A laboratory sealer has a cleaning opening in each side. Each needs a cover that lets heat out, keeps fingers away from the hot plate, and comes off easily for wiping. Positions are from the opening's centre, u towards the machine's rear.

- Opening: 128 mm long, 54 mm high, corners of 8 mm radius, in sheet 1 mm thick.
- One M3 thread in the sheet, at u 74, mid-height. There is none at the front end.
- Room: 5.3 mm inward from the sheet's outer face at the front end, 15 mm outward.
- The hot plate reaches 200 °C. Its side is 26 mm inward from the sheet's outer face.
- The left and right openings are mirror images, and one part should serve both.
- Wiped with 70% ethanol, in rooms of 10 to 35 °C.
- Quantity: 2,000 a year, two per machine.

One thread means one screw, so the front end hooks in. A lip 14 mm wide reaches 2.4 mm behind the sheet with at least 0.4 mm of play. A pad on the back, 118 × 53.2 mm, centres the cover in height. It leaves 5 mm at each end of the opening, enough to slide the lip in and out.

The cover is the same above and below its middle line, so it fits both sides of the machine and one mould makes all 2,000. The lip is an undercut and costs that mould one slide.

Thirty slots, 19.5 × 2.5 mm, pass heat through about 1,400 mm² and are too narrow for a finger. A 1 mm recess in the front lies opposite the 1 mm pad, which keeps the wall at about 2.5 mm and limits sink marks.

ABS V0 is chosen because it puts itself out. It softens near 100 °C, so the cover's temperature beside the hot plate has to be tested.

The model, in CadQuery:

```python
"""Window cover. x runs to the rear, z outward from the side panel."""

import cadquery as cq

CLEAR = {2: 2.4, 3: 3.4, 4: 4.5, 5: 5.5}

cover_half = 31.5
cover_t = 2.5
cover_screw_y = 74
window_size, slot_pitch, slot_count = (128, 54), 7.4, 15  # window behind the cover
hook_x = 0.6 - window_size[0] / 2

nose = cover_screw_y + 6
outline = [
    (nose, 0),
    (67, cover_half),
    (-67, cover_half),
    (-nose, 0),
    (-67, -cover_half),
    (67, -cover_half),
]
cover = (
    cq.Workplane("XY")
    .polyline(outline)
    .close()
    .extrude(cover_t)
    .edges("|Z")
    .fillet(14)
    .faces(">Z")
    .chamfer(1.2)
)

# shallow recess in the outer face, with sloping walls
recess = (
    cq.Workplane("XY", origin=(0, 0, cover_t - 1))
    .box(118, 52, 2, centered=(True, True, False))
    .edges("|Z")
    .fillet(7)
    .faces("<Z")
    .chamfer(1)
)
cover = cover.cut(recess)

# raised pad that sits in the window
pad = (
    cq.Workplane("XY", origin=(0, 0, -1))
    .box(118, window_size[1] - 0.8, 1, centered=(True, True, False))
    .edges("|Z")
    .fillet(8)
)
cover = cover.union(pad)

# the hook behind the window's front edge
hook = (
    cq.Workplane("XZ")
    .polyline(
        [
            (hook_x, 0),
            (hook_x, -1.4),
            (hook_x - 3, -1.5),
            (hook_x - 3, -3),
            (hook_x + 2, -3),
            (hook_x + 2, 0),
        ]
    )
    .close()
    .extrude(7, both=True)
)
cover = cover.union(hook)

slots = (
    cq.Workplane("XY", origin=(0, 0, -1))
    .rarray(slot_pitch, 24, slot_count, 2)
    .slot2D(19.5, 2.5, 90)
    .extrude(cover_t + 1)
)
cover = cover.cut(slots)

# screw hole with a seat for the head
cover = (
    cover.copyWorkplane(cq.Workplane("XY", origin=(0, 0, cover_t)))
    .pushPoints([(cover_screw_y, 0)])
    .cboreHole(CLEAR[3], 6.4, 1.2)
)

result = cover
```
